Grippers bolt to this last turning piece of a picking robot, to ISO 9409-1-40-4-M6, and it is hosed down daily. Measured along its axis from the wrist's tilt axis, the tool face lies at 90 mm; a crossed roller bearing of 30 × 55 × 10 mm sits from 41 to 51 mm, and a lip seal for a 38 mm shaft, 48 mm outside, ends flush with the housing at 60 mm. A gear with a 10 mm square hole drives it between 14 and 25.5 mm, held by an M5 screw from the inner end, a selected shim of nominally 0.5 mm behind it sets its mesh, and a spacer with a 12.2 mm bore fills the way from 26 to 41 mm. It passes 12 N m of torque and 26 N m of tilt at a hard stop; build 200 a year.

The seal's lip, the bearing and the tool all need true faces on one axis, so everything is one turned piece. Tempered 420 stainless resists the water and gives the lip a ground steel land.

From the inside out it has a 12 mm stem, a 30 mm bearing seat, the 38 mm seal land and a 56 mm collar. The M5 screw pulls gear, shim, spacer and bearing ring against the shoulder at 51 mm, so one screw clamps the stack.

The stem is milled to 10 mm across four flats for the gear. Taken as a 10 mm round with a 5 mm hole for the screw, it sees 65 MPa at 12 N m.

The collar starts at 61 mm, 1 mm off the housing, and covers the 48 mm seal, which keeps direct jets off the lip.

The tool side follows the standard: a 50 mm rim, a 25 mm recess 6 mm deep, four M6 threads and a 6 mm dowel hole on the 40 mm circle. The piece is blackened.

The model, in FreeCAD:

```python
"""Tool flange."""

import math
import FreeCAD as App
import Part
from FreeCAD import Vector


def sin(degrees):
    return math.sin(math.radians(degrees))


def cos(degrees):
    return math.cos(math.radians(degrees))


def circle_of(count, d, first=0):
    return [(d / 2 * cos(first + 360 * k / count), d / 2 * sin(first + 360 * k / count)) for k in range(count)]


FLANGE_DROP = 90
SEAT = 0.01
KEYED = 0.02
PITCH = {3: 0.5, 4: 0.7, 5: 0.8, 6: 1, 8: 1.25, 10: 1.5, 12: 1.75, 14: 1.5, 15: 1, 16: 2}  # M14 and M15 are fine threads
ROLL_RING_D, ROLL_RING_W = 30, 10  # bore, width
ROLL_SEAL_D = 38  # bore
GEAR_SQUARE_D, GEAR_SQUARE_FLATS = 12, 10  # a four-sided shaft seat: over its corners, across its flats
MITRE_FRONT = 13.5
MITRE_BACK = 26
HEAD_END = 53
RETAINER_THICK = 7
ROLL_SEAT = 41
FLANGE_D, FLANGE_RIM, FLANGE_RECESS, FLANGE_STEP = 56, 50, 25, 6  # ISO 9409-1-40-4-M6
FLANGE_SCREWS, FLANGE_DOWEL = circle_of(4, 40, 45), [(20, 0)]


def stepped(start, outside, edge=0.5):
    """Half section of a turned piece from z = start up: steps of (diameter, to z). Square outer corners get a lead-in."""
    loop, z = [Vector(0, 0, start)], start
    for d, end in outside:
        loop += [Vector(d / 2, 0, z), Vector(d / 2, 0, end)]
        z = end
    loop.append(Vector(0, 0, z))

    points = [loop[0]]
    for before, p, after in zip(loop, loop[1:], loop[2:]):
        a, b = (p - before).normalize(), (after - p).normalize()
        points += [p - a * edge, p + b * edge] if a.cross(b).y < 0 else [p]
    points.append(loop[-1])
    return Part.Face(Part.makePolygon(points + points[:1]))


def drill(shape, z, spots, d, depth):
    """Holes down from height z; a negative depth goes up from it."""
    way = Vector(0, 0, -math.copysign(1, depth))
    for x, y in spots:
        shape = shape.cut(Part.makeCylinder(d / 2, abs(depth), Vector(x, y, z), way))
    return shape


def tap(shape, z, spots, d, depth):
    """Blind threads, with the core hole two pitches deeper."""
    shape = drill(shape, z, spots, d, depth)
    return drill(shape, z, spots, round(d - PITCH[d] + 0.01, 1), depth + math.copysign(2 * PITCH[d], depth))


def seat(shape, z, d, depth, lead=0.5):
    """A bore down from height z, with a lead-in."""
    shape = drill(shape, z, [(0, 0)], d, depth)
    return shape.cut(Part.makeCone(d / 2, d / 2 + lead, lead, Vector(0, 0, z - lead)))


def flats(shape, d, across, z0, z1):
    side = across + SEAT
    around = Part.makeCylinder(d, z1 - z0, Vector(0, 0, z0))
    square = Part.makeBox(side, side, z1 - z0, Vector(-side / 2, -side / 2, z0))
    return shape.cut(around.cut(square))


SHAFT_START = MITRE_FRONT + 0.5

profile = stepped(SHAFT_START, [(GEAR_SQUARE_D - KEYED, ROLL_SEAT + 0.3), (ROLL_RING_D + SEAT, ROLL_SEAT + ROLL_RING_W), (ROLL_SEAL_D, HEAD_END + RETAINER_THICK + 1),
                                (FLANGE_D, FLANGE_DROP - FLANGE_STEP), (FLANGE_RIM - 0.02, FLANGE_DROP)])
flange = profile.revolve(Vector(0, 0, 0), Vector(0, 0, 1), 360)
flange = seat(flange, FLANGE_DROP, FLANGE_RECESS, FLANGE_STEP)
flange = tap(flange, FLANGE_DROP, FLANGE_SCREWS, 6, 10)
flange = drill(flange, FLANGE_DROP, FLANGE_DOWEL, 6, 8)
flange = tap(flange, SHAFT_START, [(0, 0)], 5, -10)
flange = flats(flange, GEAR_SQUARE_D, GEAR_SQUARE_FLATS, SHAFT_START, MITRE_BACK)

result = flange.removeSplitter()
Part.show(result)
```
